The front of a robot vacuum cleaner rests on a single swivelling caster. This is its roller.

- It turns on a fixed steel axle, 2 mm across, that lies 12 mm above the floor and 9 mm behind the swivel's axis.
- The pocket round it is 22 mm wide at the axle and leaves a radius of 12.6 mm.
- Load about 6 N, at up to 0.3 m/s, with frequent turns on the spot.
- It must roll freely from the first touch, without oil, in dust and hair, and leave no marks on wood.
- The owner can take it out and wash it.
- One per robot, 200,000 a year.

Acetal runs dry on steel, doesn't mind water and is hard enough to roll easily, so roller and bearing can be a single moulding.

The tread is a barrel: 12 mm in radius at the middle and 9.5 mm at its ends. When the robot turns on the spot, the caster swings round, and a straight cylinder would scrub along its whole width. The barrel touches only near its crown. It also has no sharp edge to catch on a joint in the floor.

The hub is 21 mm long, which leaves 0.5 mm at each side of the pocket and keeps the roller from tilting. The bore is 2.2 mm in the middle and opens slightly toward its ends, so it draws from the mould and the axle finds its way in.

A web 2 mm thick joins hub and tread, and both sides are hollow. The rim grows from 1.3 mm at its ends to nearly 4 mm under the crown, because the hollows must draw straight; a faint sink mark there does no harm.

CAD program (build123d, mm):

```python
"""Caster roller."""

from build123d import *

ROLLER_R = 12
ROLLER_W = 21

half = ROLLER_W / 2
with BuildPart() as roller:
    with BuildSketch(Plane.XZ):
        with BuildLine():
            ThreePointArc((ROLLER_R - 2.5, half - 1), (ROLLER_R, 0), (ROLLER_R - 2.5, 1 - half))
            for way in (-1, 1):
                Polyline([(r, way * z) for r, z in ((ROLLER_R - 2.5, half - 1), (ROLLER_R - 3.8, half - 1), (ROLLER_R - 3.95, 1), (3, 1), (2.8, half), (1.4, half), (1.2, half - 0.3), (1.1, 3.6), (1.1, 0))])
        make_face()
    revolve(axis=Axis.Z)

result = roller.part
```
